At the end of each stroke a shear's arm lands on a rubber buffer, 40 mm across with an M8 stud, and this piece holds that buffer out beyond the table's end. The buffer's axis lies 28 mm behind the cutting plane; the table's back face, 8 mm in front of that plane, has two M8 threads 62 mm below the buffer's seat and 50 and 115 mm to one side, measured square to and along the seat. A hard pull without a sheet presses the buffer with 1.1 kN, and offcuts slide down the cutting plane, so nothing may stand behind it near the screws. 300 are needed a year.

The 8 mm between the table's face and the cutting plane gives the thickness: an 8 mm plate lies flush with the plane, so offcuts slide past. For the same reason its two screws are countersunk.

The piece is cut from S235 sheet and bent once, which needs no special tool at 300 a year. The flange turns back 50 mm behind the plane to carry the buffer. Its inside bend radius is 10 mm, more than the thickness, so the plate does not crack.

The load acts 32 mm from the middle of the upright plate. At its 46 mm wide neck that makes 1,100 × 32 / 491 = 72 MPa. The plate then widens sideways into a 48 mm high foot for the two screws. Their 65 mm spacing resists the turning effect of a buffer that hangs off to one side. The hole for the buffer's M8 stud is 9 mm, like those for the two screws, since 8 mm would leave the stud no play. A nut under the flange holds the stud.

The part in CadQuery (millimetres):

```python
"""Stop bracket. Lies flat, with its flange down; its screws are sunk, so that offcuts slide past."""

import cadquery as cq

BUFFER_Y = 28
BRACKET_W, BRACKET_T, BRACKET_BEND, BRACKET_REACH = 46, 8, 10, 50
BRACKET_SCREWS, BRACKET_SINK = [(-115, -62), (-50, -62)], 18.5


def rounded(corners):
    """A sketch through corners (u, v) or (u, v, radius)."""
    points = [c[:2] for c in corners]
    sketch = cq.Sketch().polygon(points + points[:1])
    for c in corners:
        if len(c) > 2:
            sketch = sketch.vertices(cq.selectors.NearestToPointSelector((*c[:2], 0))).fillet(c[2]).reset()
    return sketch


BRACKET_ROOT = -BRACKET_BEND - BRACKET_T


def bracket_web(top):
    (x, y), half = BRACKET_SCREWS[0], BRACKET_W / 2
    return rounded([(x - 20, y - 24, 8), (-half, y - 24, 20), (half, -45, 20), (half, top), (-half, top), (-half, y + 24, 10), (x - 20, y + 24, 8)])


section = [(BRACKET_ROOT - 5, BRACKET_T), (0, BRACKET_T, -BRACKET_ROOT), (0, -BRACKET_REACH), (-BRACKET_T, -BRACKET_REACH), (-BRACKET_T, 0, BRACKET_BEND), (BRACKET_ROOT - 5, 0)]
flange = cq.Workplane("YZ").workplane(offset=-BRACKET_W / 2).placeSketch(rounded(section)).extrude(BRACKET_W)

bracket = cq.Workplane("XY").placeSketch(bracket_web(BRACKET_ROOT)).extrude(BRACKET_T).union(flange)
bracket = bracket.copyWorkplane(cq.Workplane("ZX")).pushPoints([(-BUFFER_Y, 0)]).hole(9)
bracket = (
    bracket.copyWorkplane(cq.Workplane("YX"))
    .pushPoints([(y, x) for x, y in BRACKET_SCREWS])
    .cskHole(9, BRACKET_SINK, 90)
)

result = bracket
```
